This is the outer case of a small indoor brushless motor, 36 mm in outside diameter and visible in use. Two end pieces with 36 mm rims stand 46 mm apart; the front one has a 33.55 mm spigot 3 mm long, and the rear one a spigot 5.5 mm long that starts at 33.4 mm and grips at 33.55 mm over its last part. A bonded stator stack, 33.44 mm across and 22 mm long, is slid in from the front, and its rear face must stop exactly 30 mm behind the tube's front end whatever the stack's height; a circuit board of 32.4 mm, a former key reaching 16.25 mm from the axis and the leads' rubber grommet, which reaches 16.75 mm, travel ahead of it. The case holds 0.12 N m of motor torque. We need 20,000 a year.

The one dimension that the electronics depend on is where the stack stops, so the tube itself gives the stop. It starts as drawn S235 tube, 36 mm outside and 33 mm inside, and is bored to 33.5 mm from the front to a depth of 30 mm. The uncut bore behind forms the shoulder. The stack overlaps it by (33.44 − 33) / 2 = 0.22 mm all round, which is enough for a stop, as adhesive carries the torque.

The board still passes the narrow part with 0.3 mm to spare at each side. The grommet doesn't pass freely: it is squeezed by 16.75 − 16.5 = 0.25 mm at its outer side, and being rubber it gives way.

The rear is bored to 33.5 mm over 6.5 mm, 1 mm more than the spigot that enters it. Both spigots are then 0.05 mm tight. The wall is 1.25 mm where bored. Chamfers of 0.3 mm lead the spigots in, and small ones of 0.15 mm finish the outer rims. Only the outside is painted, black, so the fits stay bare.

The model, in build123d:

```python
"""Motor tube."""

from build123d import *

BODY_D = 36
FLANGE_L, RING_L, ADAPTER_L = 8.5, 28.5, 6.5
SHIELD_RIM = 2
TUBE_L = 46
RING_AT = FLANGE_L
ADAPTER_AT = RING_AT + RING_L
SHIELD_AT = ADAPTER_AT + ADAPTER_L
TUBE_AT = SHIELD_AT + SHIELD_RIM
EDGE = 0.3  # chamfer of rims, spigots and seats
SEAM_EDGE = 0.15  # chamfer where a black and a bright piece meet
TUBE_BORE, TUBE_STOCK_BORE = 33.5, 33
CAP_SPIGOT_L = 5.5
CAP_SEAT_L = CAP_SPIGOT_L + 1
STACK_END = 75.5


def rims(part, *circles):
    """The round edges about the z axis that have these (diameter, z)."""
    found = part.edges().filter_by(GeomType.CIRCLE)
    return [e for e in found for d, z in circles if abs(2 * e.radius - d) < 1e-4 and (e.arc_center - Vector(0, 0, z)).length < 1e-4]


def half_section(*corners):
    """A sketch to revolve about z, from (diameter, z) corners."""
    with BuildSketch(Plane.XZ) as section:
        with BuildLine():
            Polyline([(d / 2, z) for d, z in corners], close=True)
        make_face()
    return section.sketch


shoulder, cap_seat = STACK_END - TUBE_AT, TUBE_L - CAP_SEAT_L  # the stack comes from the front and stops on the shoulder
with BuildPart() as tube:
    revolve(half_section((TUBE_BORE, 0), (BODY_D, 0), (BODY_D, TUBE_L), (TUBE_BORE, TUBE_L), (TUBE_BORE, cap_seat), (TUBE_STOCK_BORE, cap_seat),
                         (TUBE_STOCK_BORE, shoulder), (TUBE_BORE, shoulder)), Axis.Z)
    chamfer(rims(tube, (BODY_D, 0), (BODY_D, TUBE_L)), SEAM_EDGE)
    chamfer(rims(tube, (TUBE_BORE, 0), (TUBE_BORE, TUBE_L)), EDGE)

result = tube.part
```
